Owners of a pool robot set the angle of its handle and then clamp it by hand, with wet fingers, at two pivots. This part turns the M6 x 20 hexagon bolt of one pivot, whose head is 10 mm across flats and 4 mm high. It bears on a steel washer 18 mm across and 1.6 mm thick. Behind the washer come an 8 mm spacer and a threaded insert 6 mm deep, which the bolt should fill without bottoming. The lifting load goes through spacer and bolt, not through this part. A bumper passes 14 mm below the bolt's axis and ends 40 mm out from the washer. Sun and chlorinated water all season; 20,000 a year.

The bumper allows a radius of 14 mm. A knob 22 mm across leaves 3 mm below it, and at 28 mm long it ends well inside the bumper's edge. Ten flutes, about 1 mm deep, give wet fingers a hold.

The bolt's head sits on a floor 4.5 mm thick. With washer and spacer that uses 14.1 of the 20 mm, so 5.9 mm of thread enters the 6 mm insert. The hexagon pocket is 10.1 mm across flats, so the head can't turn. Above it the bore widens to 11.8 mm, which lets the bolt in from the outer end. A plain pocket of 9.92 mm wouldn't hold every bolt in: ISO 4017 lets an M6 head measure 9.78 to 10 mm, and the smallest would lie 0.14 mm loose and could slide back out of the hexagon. So each flat has a crush rib 0.25 mm high. That leaves 9.6 mm between opposite ribs at the floor and 9.74 mm at their outer ends, which grips the smallest head and gives way to the largest. The outermost 1 mm of the pocket has no ribs, and lines the head up before it meets them.

ASA keeps its colour in the sun. Everything draws along the axis, so a plain two-plate mould makes it.

The part in build123d (millimetres):

```python
"""Knob."""

import functools
import math
from build123d import *

DRAFT = 0.6  # degrees, on bosses, ribs and bores
CLEAR = {2.9: 3.2, 3: 3.4, 3.5: 3.9, 4: 4.5, 4.2: 4.6, 6: 6.4}
KNOB_D, KNOB_L, KNOB_FLUTES, KNOB_FLOOR, KNOB_HEX, KNOB_RIB, KNOB_BORE = 22, 28, 10, 4.5, 10.1, 0.25, 11.8
UP = Vector(0, 0, 1)
BASE = (Align.CENTER, Align.CENTER, Align.MIN)


def slope(angle=DRAFT):
    return math.tan(math.radians(angle))


def peg(at, way, d, length, draft=DRAFT):
    """A round boss or core pin: d across where it starts, and narrower along its way."""
    if not draft:
        return Solid.make_cylinder(d / 2, length, Plane(at, z_dir=way))
    return Solid.make_cone(d / 2, d / 2 - length * slope(draft), length, Plane(at, z_dir=way))


@functools.cache
def make_knob():
    with BuildPart() as knob:
        add(peg((0, 0, 0), UP, KNOB_D, KNOB_L, 1))
        fillet(knob.edges().sort_by(Axis.Z)[-1], 3)
        flute = peg((KNOB_D / 2 + 1.2, 0, -1), UP, 4.6, KNOB_L + 2, -0.6)
        with PolarLocations(0, KNOB_FLUTES):
            add(flute, mode=Mode.SUBTRACT)
        with BuildSketch(Plane.XY.offset(KNOB_FLOOR)) as pocket:  # the head of an M6 bolt is pressed in
            RegularPolygon(KNOB_HEX / 2, 6, major_radius=False)
            flats = [edge.center().normalized() for edge in pocket.edges()]
        extrude(amount=5, taper=-0.5, mode=Mode.SUBTRACT)
        add(peg((0, 0, KNOB_FLOOR + 5), UP, KNOB_BORE, KNOB_L, -DRAFT), mode=Mode.SUBTRACT)
        # A crush rib on each flat grips the smallest head; the plain mouth above them lines it up
        add([peg(flat * (KNOB_HEX / 2 + 0.4 - KNOB_RIB) + UP * KNOB_FLOOR, UP, 0.8, 4, 1) for flat in flats])
        Cylinder(CLEAR[6] / 2, KNOB_FLOOR, align=BASE, mode=Mode.SUBTRACT)
    return knob.part


result = make_knob()
```
